- When a small underwater thruster runs astern, its shaft tries to pull out backwards. This part stops it against the forward ball bearing.
- Shaft: 3.99 mm diameter, plain; it ends 6 mm ahead of the bearing's face.
- Bearing: inner ring 4 mm bore and 5.6 mm outside, turning with the shaft. The outer ring and its 10.3 mm flange stand still, level with the inner ring's face.
- Surrounding bore: 12.3 mm, fixed.
- Thrust: up to 39 N, at up to 8,000 rpm.
- It must come off for changing bearings and set the end play on assembly.
- Flooded with river water. Two a boat, 240 a year.

The stop has to touch the turning ring and nothing else. A raised land of 5.5 mm diameter, 0.5 mm high, bears on the 5.6 mm inner ring and holds the wider body off the outer ring. On its 11 mm² of face, 39 N is about 3.5 MPa.

The body is 10 mm across and 5 mm long, over 1 mm clear of the bore around it. That gives an M3 cross hole 3 mm of thread, so a 3 mm set screw ends flush and nothing sticks out to catch line. The screw lets the fitter set the end play and take the collar off again. Its grip on a plain shaft should be proved at 39 N.

I turn it from 316 bar. Bore and thrust face are cut in one chucking, so the land runs square. Both rims of the body have 0.3 mm chamfers.

The part in FreeCAD (millimetres):

```python
"""Shaft collar, along the x axis: its forward end is at x = 0, and its land meets the bearing's face at x = 5.5."""

import FreeCAD as App
import Part
from FreeCAD import Vector

LAND_D, LAND_L = 5.5, 0.5  # the land bears on the bearing's inner ring alone
SHAFT_D = 4
SHAFT_COLLAR_D, SHAFT_COLLAR_L = 10, 5
X = Vector(1, 0, 0)

r = SHAFT_COLLAR_D / 2
collar = Part.makeCylinder(r, SHAFT_COLLAR_L, Vector(0, 0, 0), X)
collar = collar.makeChamfer(0.3, [e for e in collar.Edges if isinstance(e.Curve, Part.Circle)])

land = Part.makeCylinder(LAND_D / 2, LAND_L, Vector(SHAFT_COLLAR_L, 0, 0), X)
collar = collar.fuse(land).removeSplitter()

bore = Part.makeCylinder(SHAFT_D / 2, SHAFT_COLLAR_L + LAND_L + 2, Vector(-1, 0, 0), X)
collar = collar.cut(bore)

screw_hole = Part.makeCylinder(1.5, r + 1, Vector(SHAFT_COLLAR_L / 2, 0, 0))  # M3
collar = collar.cut(screw_hole)

result = collar
Part.show(result)
```
